Please join the elbow motor to the hollow journal behind it and seal the grease in between. Datum is the journal's end face, outward toward the motor.

The journal has a 70 mm bore and eight M8 threads on a 92 mm circle. A bearing's inner ring, 120 mm bore, ends flush with the datum and must be kept from creeping off. Round it a retaining plate swings with the next link: 142 mm bore, from 0 to 6 mm.

The motor's face lies at 22 mm. It has a 130 mm square flange, a 110 mm spigot 4 mm long, and four holes for M8 on a 145 mm circle. The gear sleeve on its shaft is 40 mm across and needs a 40 × 55 × 8 shaft seal. A cable plate beside the motor needs two M6 threads, 75 mm from the axis and 28 mm apart.

The motor weighs 15 kg and reacts 31 N m. 200 a year.

All the fits are round and on one axis, so this is a turned piece, in C45 bar.

It has three diameters. The 168 mm flange, 14 mm thick, has the four M8 threads for the motor and, just outside the motor's square, the two M6 threads for the cable plate. A 128 mm step, 8 mm long, passes through the swinging plate's bore with 7 mm to spare and keeps the flange 2 mm off it; its end face also covers the bearing's inner ring. The 69.98 mm pilot, 11 mm long, centres the piece in the journal and has a groove for an O-ring.

From the motor's side, a 110.02 mm recess takes the spigot and a 55 mm seat takes the shaft seal. The eight M8 screws go in from that recess, in counterbores 9 mm deep, so the motor covers their heads.

The part in FreeCAD (millimetres):

```python
"""Elbow adapter. The journal's end face, the brief's datum, is at z = 24 and the motor's face at z = 2: +Z points into the journal."""

import math

import FreeCAD as App
import Part
from FreeCAD import Vector

CLOSE_PLAY = 0.02  # on the pilots that centre a motor or a gear on its reducer
EDGE = 0.5  # lead-in chamfer
CLEARANCE = {8: 9}
COUNTERBORE = {8: 15}


def polar(r, angle):
    return r * math.cos(math.radians(angle)), r * math.sin(math.radians(angle))


def ring(pcd, count, start=0):
    return [polar(pcd / 2, start + k * 360 / count) for k in range(count)]


MID_SPIGOT = 110
MID_PCD = 145
MID_SCREW = 8
J3_INPUT_SEAL = (40, 55, 8)
W_ROCKER_HUB = (24, 62)
W_J3_MOTOR = 2
JOURNAL_SCREWS = ring(92, 8, 22.5)
JOURNAL_THROAT = 70  # the journal alone lines the motor up with the reducer: it takes the adapter's pilot and the reducer's rear one
STAY_SCREWS = [(75, -14), (75, 14)]

# steps of (diameter, where it ends)
OUTSIDE = [(168, 16), (128, W_ROCKER_HUB[0]), (JOURNAL_THROAT - CLOSE_PLAY, 35)]
INSIDE = [(MID_SPIGOT + CLOSE_PLAY, 7), (J3_INPUT_SEAL[1], 17), (46, 35)]
GROOVE = (65.2, 27, 31)  # root diameter, from, to


def contour(steps, start, inside=False):
    """(r, z) along one side of a turned section, with every outer corner broken."""
    points, way = [], -1 if inside else 1
    for k, (d, end) in enumerate(steps):
        for z, along, other in ((start, 1, k - 1), (end, -1, k + 1)):
            proud = not 0 <= other < len(steps) or way * (d - steps[other][0]) > 2 * EDGE
            if proud:
                points += [(d / 2 - way * EDGE, z), (d / 2, z + along * EDGE)][::along]
            else:
                points.append((d / 2, z))
        start = end
    return points


def spun(points):
    """A solid of revolution about Z through (r, z)."""
    profile = [Vector(r, 0, z) for r, z in points]
    face = Part.Face(Part.makePolygon(profile + profile[:1]))
    return face.revolve(Vector(0, 0, 0), Vector(0, 0, 1), 360)


def drilled(spots, d, start, end):
    """Cylinders along Z at the spots."""
    return [Part.makeCylinder(d / 2, end - start, Vector(x, y, start)) for x, y in spots]


adapter = spun(contour(OUTSIDE, W_J3_MOTOR) + contour(INSIDE, W_J3_MOTOR, True)[::-1])

root, start, end = GROOVE
adapter = adapter.cut(spun([(root / 2, start), (root / 2 + 6, start), (root / 2 + 6, end), (root / 2, end)]))

# counterbored screw holes into the journal
holes = drilled(JOURNAL_SCREWS, COUNTERBORE[8], 7 - 1, 7 + 9)
holes += drilled(JOURNAL_SCREWS, CLEARANCE[8], 7, W_ROCKER_HUB[0] + 1)

# tapped through holes for the motor and the stay
holes += drilled(ring(MID_PCD, 4, 45), MID_SCREW, W_J3_MOTOR - 1, W_J3_MOTOR + 14 + 1)
holes += drilled(STAY_SCREWS, 6, W_J3_MOTOR - 1, W_J3_MOTOR + 14 + 1)

for hole in holes:
    adapter = adapter.cut(hole)

result = adapter.removeSplitter()
Part.show(result)
```
